Design the plate that carries one side's running gear on a tracked robot. It stands upright in the track's middle plane. Points are (x rearwards, z from ground), in mm.

- Hull, five M8 screws: (−200, 186), (−60, 152), (−60, 196), (58, 212), (85, 113)
- Arm pivots, 22 mm bosses: (−227, 142.4), (−74.5, 111.6), (119.5, 111.6)
- Shocks, 8 mm upper pins: (−133, 193.8), (−7.5, 182.7), (186.5, 182.7). They hang forwards and down at 50°, 70° and 70°, with 30 mm springs in the plate's plane and clevis slots of 6.6 mm
- Return roller, 22 mm axle: (124, 250)
- Tensioner, two M8 bolts in DIN 929 weld nuts on the plate's hull side: (−167, 216), (−119, 216); its springs pass at z = 229, and its fork comes back to x = −210
- Drive sprocket, 107 mm across, in the plate's plane: (250, 166)
- Skirt posts, 8 mm spigots: (−133, 148), (162, 176)

A 3 mm slide strip lies on the front boss, towards the track. Track lugs pass above at z = 271. A shock pushes with up to 2,680 N; turning puts 400 N sideways on the rear wheel. Mud and water; 600 a year.

All these points lie in one plane, so a single flat plate can join them. I laser-cut it from 6 mm S355, the thickest stock size that enters the 6.6 mm clevises. Being flat, the same blank serves left and right.

The hardest-pushed shock pin bears on the plate with 2,680 / (8 × 6) = 56 MPa. Each spring gets a 38 mm wide opening, 4 mm clear on both sides. It narrows to 20 mm and ends 11 mm short of the pin, where the clevis straddles the plate. The pin holes are reamed to 8 mm; the welded bosses and the roller's axle get 22.2 mm holes. The two tensioner holes are 10.6 mm, to take the 10.5 mm centring collars of their weld nuts; the 9 mm of the hull screws' holes would be 1.5 mm too small for them.

The front boss lies in an open saddle instead of a closed hole, because metal beyond it would stand where the slide strip goes. The top edge stays at 228.5 mm, just under the tensioner's springs, and rises only to hold the return roller, 5 mm below the lugs. The fifth hull screw is 35 mm from the rear pivot, so the plate has little length to bend over there. Three windows save weight.

The model, in build123d:

```python
"""Carrier, drawn lying flat: x runs rearwards, y is the height from the ground, and z = 0 is the middle of the plate's thickness."""

import math
from build123d import *

RIB_XS = (-200, -60, 58)
BEAM_X = 85
BEAM_BOSS_Z = 113
BOSSES = [(x, z) for x, heights in zip(RIB_XS, ((186,), (152, 196), (212,))) for z in heights] + [(BEAM_X, BEAM_BOSS_Z)]
BAND_T = 7
CHEVRON_H = 8
WHEEL_R = 41
AXLE_Z = CHEVRON_H + BAND_T + WHEEL_R
AXLE_XS = (-183, 5, 199)
IDLER, IDLER_R = (-293, 244), 47
ROLLER = (124, IDLER[1] + IDLER_R - WHEEL_R)
COLLAR_D = 22
ARM_L = 97
ARM_ANGLES = (63, 35, 35)  # below level; the front arm stands steeper, so the lugs pass its pivot at full lift
ARM_EYES = ((36, 15), (40, 0), (40, 0))  # along and across the arm
SHOCK_ANGLES = (50, 70, 70)  # above level
SHOCK_L, SHOCK_PIN = 100, 8
BUSH_T = 1
CARRIER_T = 6
CARRIER_WINDOWS = [[(-112, 192), (-112, 156), (-82, 156), (-82, 192)], [(12, 212), (12, 172), (38, 172), (38, 212)], [(80, 214), (80, 174), (136, 174), (158, 204), (128, 226)]]
SKID_T = 3
SKID_OUT = 14
SKID_ANGLE = 126
SKID_FLAT, SKID_RAMP, SKID_RAMP_ANGLE = (-16, 50), 18, 40  # the slide strip's flat and its bent ends, along the track from the front pivot
FORK_WEB = 62
FORK_X = IDLER[0] + FORK_WEB
FORK_TRAVEL = (-18, 1)
ROD_SHOULDER_L = 32
IDLER_SPRING = dict(wire=3.5, outer=30, active_coils=5, free_length=58)  # only its outside counts here: the plate's top edge stays under it
GUIDE_L = 96
GUIDE_FRONT = FORK_X + ROD_SHOULDER_L + FORK_TRAVEL[1] + BUSH_T
GUIDE_X = GUIDE_FRONT + GUIDE_L / 2
TENSION_TRAVEL = (-8, 20)  # of the tensioner on its two bolts: forwards as the track stretches, back to fit the track
CLAMP_Z = 216
CLAMP_PITCH = 48
CLAMP_HOLE = 10.6  # for the 10.5 centring collar of a DIN 929 weld nut M8
CLAMPS = [(GUIDE_X + sum(TENSION_TRAVEL) / 2 + s * CLAMP_PITCH / 2, CLAMP_Z) for s in (-1, 1)]
CARRIER_TOP = IDLER[1] - IDLER_SPRING["outer"] / 2 - 0.5  # the inner idler spring passes over it as the tensioner is slid on
SKIRT_SCREWS = [(-133, 148), (162, 176)]
POST_PILOT = 8


def polar(r, angle, about=(0, 0)):
    return about[0] + r * math.cos(math.radians(angle)), about[1] + r * math.sin(math.radians(angle))


def heading(a, b):
    return math.degrees(math.atan2(b[1] - a[1], b[0] - a[0]))


def inset(points, by):
    """An open polyline moved to its left."""
    ways = [heading(a, b) for a, b in zip(points, points[1:])]
    moved = []
    for point, before, after in zip(points, ways[:1] + ways, ways + ways[-1:]):
        half = ((after - before + 180) % 360 - 180) / 2
        moved.append(polar(by / math.cos(math.radians(half)), before + half + 90, point))
    return moved


def rounded(corners):
    """A face from corners (x, y) or (x, y, radius)."""
    with BuildSketch(mode=Mode.PRIVATE) as face:
        with BuildLine():
            Polyline(*[c[:2] for c in corners], close=True)
        make_face()
        for corner in corners:
            if corner[2:] and corner[2]:
                fillet(face.vertices().sort_by_distance((*corner[:2], 0))[0], corner[2])
    return face.sketch


PIVOTS = [polar(-ARM_L, -angle, (x, AXLE_Z)) for x, angle in zip(AXLE_XS, ARM_ANGLES)]
LOWER_EYES = [polar(across, 90 - angle, polar(along, -angle, pivot)) for pivot, angle, (along, across) in zip(PIVOTS, ARM_ANGLES, ARM_EYES)]
UPPER_EYES = [polar(SHOCK_L, angle, eye) for eye, angle in zip(LOWER_EYES, SHOCK_ANGLES)]


def skid_line():
    """The skid's face, from its upper end down; x runs up along the track from the front pivot, and y out towards the lugs."""
    low, high = ((along, SKID_OUT) for along in SKID_FLAT)
    return [polar(SKID_RAMP, -SKID_RAMP_ANGLE, high), high, low, polar(-SKID_RAMP, SKID_RAMP_ANGLE, low)]


front, middle, rear = PIVOTS
nose, top = FORK_X + FORK_TRAVEL[1] + TENSION_TRAVEL[1] + 4, ROLLER[1] + 16
seat = [polar(out, SKID_ANGLE + 90, polar(along, SKID_ANGLE, front)) for along, out in inset(skid_line(), SKID_T)]

def lobe(pivot, way, r=16):
    tip = polar(r, way, pivot)
    return [(*polar(r, way - 90, tip), r - 1), (*polar(r, way + 90, tip), r - 1)]
with BuildPart() as carrier:
    with BuildSketch():
        add(rounded([(nose, CARRIER_TOP, 5), (nose, 214, 12), seat[0], (*seat[1], SKID_T), (*seat[2], SKID_T), seat[3], (-205, 130), (-160, 147), (-146, 135, 8), (-102, 135, 15), *lobe(middle, 268), (-52, 135, 15), (-10, 165), (10, 146, 10), (52, 146, 15),
                     (BEAM_X - 13, BEAM_BOSS_Z - 15, 12), lobe(rear, 268)[1], (142, 135, 15), (168, 160), (186, 168), (194, 174, 3), (194, 196, 8), (ROLLER[0] + 8, top, 16), (ROLLER[0] - 8, top, 16), (76, CARRIER_TOP, 20)]))
        with Locations(Location(front, SKID_ANGLE)):  # the front boss lies in a saddle, under the skid
            Rectangle(COLLAR_D + 0.2, SKID_OUT, align=(Align.CENTER, Align.MIN), mode=Mode.SUBTRACT)
        for eye, angle in zip(LOWER_EYES, SHOCK_ANGLES):  # room for each spring, and a tongue for its clevis
            half = [(-10, 19), (SHOCK_L - 24, 19, 3), (SHOCK_L - 20, 10, 3), (SHOCK_L - 11, 10, 3)]
            add(Location(eye, angle) * rounded([(a, -b, *r) for a, b, *r in half] + half[::-1]), mode=Mode.SUBTRACT)
        for window in CARRIER_WINDOWS:
            add(rounded([(*p, 6) for p in window]), mode=Mode.SUBTRACT)
        for d, places in ((COLLAR_D + 0.2, [*PIVOTS, ROLLER]), (9, BOSSES), (CLAMP_HOLE, CLAMPS), (SHOCK_PIN, UPPER_EYES), (POST_PILOT + 0.2, SKIRT_SCREWS)):
            with Locations(*places):
                Circle(d / 2, mode=Mode.SUBTRACT)
    extrude(amount=CARRIER_T / 2, both=True)

result = carrier.part
```
